A drone's washing lance has a steel water pipe inside a carbon tube. The pipe must not ring with the rotors.

- Pipe: stainless, 10 mm outside, 7 mm bore, 1,002 mm long, full of water and held at both ends.
- Carbon tube: 22 mm bore.
- Supports stand at one third and two thirds of the length.
- Rotors turn at 3,800 to 6,500 rpm.
- Fittings wider than the pipe are welded to both of its ends before the supports go on.
- Pipe and supports then slide into the tube together, from one end.
- The tube may get wet inside.
- 120 a year.

Held only at its ends, the filled pipe would swing at about 22 Hz, with a second mode near 88 Hz. The rotors run at 63 to 108 Hz. Short supports at the thirds would raise the first mode to about 200 Hz, above rotor speed. But the blades beat at twice that speed, 127 to 217 Hz, and the pipe would ring with them near 6,000 rpm. So each spacer is 40 mm long, and holds the pipe straight as well as central. That leaves 314 mm of free pipe at each end. Hinged at both ends, this piece would swing at about 225 Hz; held straight at the spacer, it reaches 1.56 times that, about 350 Hz. The spacer's give takes some of this off, but a tenth less is still 315 Hz, clear of the beat. It is still to be tested.

The welded fittings stop a closed ring from going on, so the spacer is a U with a slot 10.2 mm wide. It is pushed on from the side and glued. Nylon does not fret the carbon or set up corrosion between it and the steel, and sintering suits 120 a year.

The outside is 21.6 mm, 0.4 mm under the bore, with 1 mm chamfers so that it slides in without catching. Left loose, it would let the pipe swing 0.2 mm each way before it held, and tilt as well. So each spacer is wound at both ends with polyester tape 0.06 mm thick, about three turns, until it slides in without play. Glue along the whole 40 mm fills the 0.1 mm round the pipe.

The part in CadQuery (millimetres):

```python
"""Liner spacer. Two of them keep the liner from ringing at the rotors' speed or their blades' beat; they go on from the side, after the welding."""

import cadquery as cq

LANCE_BORE = 22
LINER_D = 10

result = (
    cq.Workplane("XY")
    .circle((LANCE_BORE - 0.4) / 2)  # tape wound round both ends takes up the play in the tube
    .extrude(20, both=True)  # long enough to hold the liner straight
    .edges("%CIRCLE")
    .chamfer(1)
    .faces(">Z")
    .workplane()
    .hole(LINER_D + 0.2)
    .cut(cq.Workplane("XY").box(LINER_D + 0.2, LANCE_BORE, 40, centered=(True, False, True)))
)
```
